- Heights are from the outer bottom face, x from the middle toward the cable end.
- The part closes the underside of a micro servo, gives a robot's leg link its second pivot and lets the leads out.
- Link stub: 5.5 across, 1.8 long, enters from below at x = 5.6, up to 18 N sideways.
- Case above: 23.2 × 12.4, seam at z = 5.7, with a locating lip 22.02 × 11.22 that reaches down to z = 5.1. The lip's corners are cut by 4 mm at 45 degrees to pass the screw posts, and it is left out over the middle 6.85 mm at the cable end.
- Circuit board: 20 × 9.6, corners cut by 2.55 mm at 45 degrees, underside at z = 3.3, not to be pushed down in a drop.
- Four 1.2 mm screws from below at (±10.1, ±4.7); heads 2 across and 0.7 high, not to stand out.
- Flat lead of three 1.15 mm cores leaves at the cable end, just under the seam. A 1.05 mm wire lies on the rim beside it at y = 2.2, in a notch 1.1 wide and 0.9 deep in the case above. Both must hold against a 10 N pull.
- 200,000 a year, indoors.

I make this as a polycarbonate moulding with 1.05 mm walls and 1 degree of draft, since the socket, cable outlet and screw seats then come out of one tool.

The pivot is a blind socket, 5.6 mm across and 2 mm deep, with a mouth opened to 7 mm so the stub finds its way in. At 18 N the stub presses with about 2.5 MPa, so the plastic can be the bearing. The socket's closed floor keeps dust out. Its boss ends 0.25 mm below the board, and a rib at the other end reaches the same height; together they catch the board in a drop.

The lead's notch is 1 mm deep for 1.15 mm cores, so tightening the screws clamps the insulation. A collar, 5.8 mm wide and 1 mm proud of the wall, supports the lead from below just outside the wall and gives the single wire a rim to lie on. Corner reliefs 0.7 mm deep bring the screw heads level with the bottom. A step inside the rim takes the case's lip.

CAD program (FreeCAD, mm):

```python
"""Bottom cover. Origin in the middle of the bottom face."""

import math
import FreeCAD as App
import Part
from FreeCAD import Vector

LENGTH, WIDTH = 23.2, 12.4
COVER_H = 5.7
MIDDLE_H = 10.8
CORNER_R = 0.6
EDGE_R = 0.5
DRAFT, COVER_DRAFT, SHUT_OFF = 0.6, 1, 3
WALL, INSIDE_R = 1.05, 0.3
SKIRT = 0.55
LIP_H = 0.6
LAP_GAP = 0.05
DECK_T, SPIGOT_H = 1.1, 0.7  # in the case above; they only set the board's height here
LOW_SEAM = COVER_H
HIGH_SEAM = LOW_SEAM + MIDDLE_H
DECK_TOP = HIGH_SEAM + SPIGOT_H
DECK_UNDER = DECK_TOP - DECK_T
SCREW_X, SCREW_Y = 10.1, 4.7
RELIEF_R = 1.3
RELIEF_H = 0.7
SCREW_HOLE_D = 1.4
POST = 1.5
SCREWS = [(i * SCREW_X, j * SCREW_Y) for i in (1, -1) for j in (1, -1)]
SOCKET_D, SOCKET_H, SOCKET_MOUTH_D, SOCKET_MOUTH_H = 5.6, 2, 7, 0.5
DIMPLE_D, DIMPLE_H, GATE_D = 1.5, 0.2, 1
COLLAR_W, COLLAR_H, COLLAR_OUT, COLLAR_R = 5.8, 2.2, 1, 1
CORE_D = 1.15
PINCH = 0.15  # the case screws squeeze the wires' insulation by this much in their notches
OUTLET_W, OUTLET_H = 3.6, CORE_D - PINCH
REST_W, REST_L = 1.2, 1.3  # rib under the board's motor end
OUTPUT_X = LENGTH / 2 - 6
MOTOR_L = 12
BOARD_T = 0.8
BOARD_PLAY = 0.25
BOARD_Z = DECK_UNDER - MOTOR_L - BOARD_T


def lean(height, angle=DRAFT):
    """How far a drafted wall leans over this height."""
    return height * math.tan(math.radians(angle))


def inside_outline(inset, post, z):
    """The case's outline, set in, with its corners taken by the four screw posts."""
    x, y = LENGTH / 2 - inset, WIDTH / 2 - inset
    cut = x - SCREW_X + y - SCREW_Y + post * math.sqrt(2)
    points = [(x, y - cut), (x - cut, y), (cut - x, y), (-x, y - cut),
              (-x, cut - y), (cut - x, -y), (x - cut, -y), (x, cut - y)]
    return Part.makePolygon([Vector(px, py, z) for px, py in points + points[:1]])


def rounded_outline(length, width, corner_r, centre):
    """A rectangle with round corners."""
    x, y = length / 2 - corner_r, width / 2 - corner_r
    arcs = [
        Part.makeCircle(corner_r, centre + Vector(i * x, j * y, 0), Vector(0, 0, 1), start, start + 90)
        for i, j, start in ((1, 1, 0), (-1, 1, 90), (-1, -1, 180), (1, -1, 270))
    ]
    edges = []
    for k in range(4):
        edges.append(Part.makeLine(arcs[k - 1].Vertexes[-1].Point, arcs[k].Vertexes[0].Point))
        edges.append(arcs[k])
    return Part.Wire(edges)


def drafted(outline, level, height):
    """The outline at this level, drawn up (or down, if height is negative) with its sides leaning in.

    outline(inset, z) gives the wire, set in by inset, at height z.
    """
    near = outline(0, level)
    far = outline(lean(abs(height), COVER_DRAFT), level + height)
    return Part.makeLoft([near, far], True, True)


def notch(x, length, width, depth, corner_r):
    """A round-cornered bar along x, hanging from the seam; width is at the seam."""
    top, low = width / 2, width / 2 - lean(depth, SHUT_OFF)
    floor = COVER_H - depth
    profile = Part.makePolygon([
        Vector(x, -top, COVER_H), Vector(x, -low, floor), Vector(x, low, floor),
        Vector(x, top, COVER_H), Vector(x, -top, COVER_H),
    ])
    bar = Part.Face(profile).extrude(Vector(length, 0, 0))
    corners = [e for e in bar.Edges if e.CenterOfMass.z < floor + 0.01 and abs(e.CenterOfMass.y) > low / 2]
    return bar.makeFillet(corner_r, corners)


def case_outline(inset, z):
    return rounded_outline(LENGTH - 2 * inset, WIDTH - 2 * inset, CORNER_R - inset, Vector(0, 0, z))


def rest_outline(inset, z):
    right = -LENGTH / 2 + WALL + REST_L - inset
    left = -LENGTH / 2 + WALL - WALL / 4 + inset
    y = REST_W / 2 - inset
    return Part.makePolygon([
        Vector(left, -y, z), Vector(right, -y, z), Vector(right, y, z), Vector(left, y, z), Vector(left, -y, z),
    ])


cover = drafted(case_outline, COVER_H, -COVER_H)

# Collar round the cable outlet
collar = notch(LENGTH / 2 - WALL, WALL + 1.5 * COLLAR_OUT, COLLAR_W, COLLAR_H, COLLAR_R)
collar_end = LENGTH / 2 + COLLAR_OUT
trim = Part.makeBox(2 * COLLAR_OUT, WIDTH, 2 * COVER_H, Vector(collar_end, -WIDTH / 2, 0))
trim.rotate(Vector(collar_end, 0, COVER_H), Vector(0, 1, 0), SHUT_OFF)
cover = cover.fuse(collar.cut(trim)).removeSplitter()

# Room, and the step that takes the middle case's lip
room = drafted(lambda inset, z: inside_outline(WALL + inset, POST + inset, z), COVER_H, WALL - COVER_H)
room = room.makeFillet(INSIDE_R, [e for e in room.Edges if e.CenterOfMass.z < COVER_H - 0.01])
step = drafted(lambda inset, z: inside_outline(SKIRT + inset, POST + inset, z), COVER_H, -LIP_H - LAP_GAP)
cover = cover.cut(room).cut(step).removeSplitter()

# Pivot socket, in line with the output
boss_r = SOCKET_D / 2 + WALL + 2 * lean(SOCKET_H, COVER_DRAFT)
boss = Part.makeCone(boss_r, boss_r - lean(SOCKET_H, COVER_DRAFT), SOCKET_H, Vector(OUTPUT_X, 0, WALL))
socket = Part.makeCone(SOCKET_D / 2 + lean(SOCKET_H), SOCKET_D / 2, SOCKET_H, Vector(OUTPUT_X, 0, 0))
socket_mouth = Part.makeCone(SOCKET_MOUTH_D / 2, SOCKET_D / 2, SOCKET_MOUTH_H, Vector(OUTPUT_X, 0, 0))
cover = cover.fuse(boss).removeSplitter().cut(socket).cut(socket_mouth)

# Rest for the board
rest = drafted(rest_outline, WALL, BOARD_Z - BOARD_PLAY - WALL)
cover = cover.fuse(rest).removeSplitter()

# Gate dimple with its pip, backed by a pad
pad = Part.makeCone(DIMPLE_D / 2 + 2 * DIMPLE_H, DIMPLE_D / 2, DIMPLE_H, Vector(0, 0, WALL))
dimple = Part.makeCone(DIMPLE_D / 2, DIMPLE_D / 2 - DIMPLE_H / 2, DIMPLE_H)
pip = Part.makeCylinder(GATE_D / 2, DIMPLE_H)
cover = cover.fuse(pad).removeSplitter().cut(dimple.cut(pip))

# Reliefs for the screw heads, open to the corners
for x, y in SCREWS:
    centre = Vector(x + math.copysign(RELIEF_R, x), y + math.copysign(RELIEF_R, y), 0)
    relief = drafted(
        lambda inset, z: rounded_outline(
            4 * RELIEF_R - 2 * inset, 4 * RELIEF_R - 2 * inset, RELIEF_R - inset, centre + Vector(0, 0, z)
        ),
        0,
        RELIEF_H,
    )
    hole = Part.makeCone(SCREW_HOLE_D / 2, SCREW_HOLE_D / 2 + lean(COVER_H), COVER_H, Vector(x, y, 0))
    cover = cover.cut(relief).cut(hole)
cover = cover.removeSplitter()

# Round the bottom edges between the reliefs
bottom_edges = [
    e for e in cover.Edges
    if abs(e.CenterOfMass.z) < 0.01
    and (abs(e.CenterOfMass.x) > LENGTH / 2 - EDGE_R or abs(e.CenterOfMass.y) > WIDTH / 2 - EDGE_R)
]
cover = cover.makeFillet(EDGE_R, bottom_edges)

# Notch for the flat lead
outlet = notch(LENGTH / 2 - 1.5 * WALL, 3 * WALL, OUTLET_W + 2 * lean(OUTLET_H, SHUT_OFF), OUTLET_H, EDGE_R)
cover = cover.cut(outlet).removeSplitter()

result = cover
Part.show(result)
```
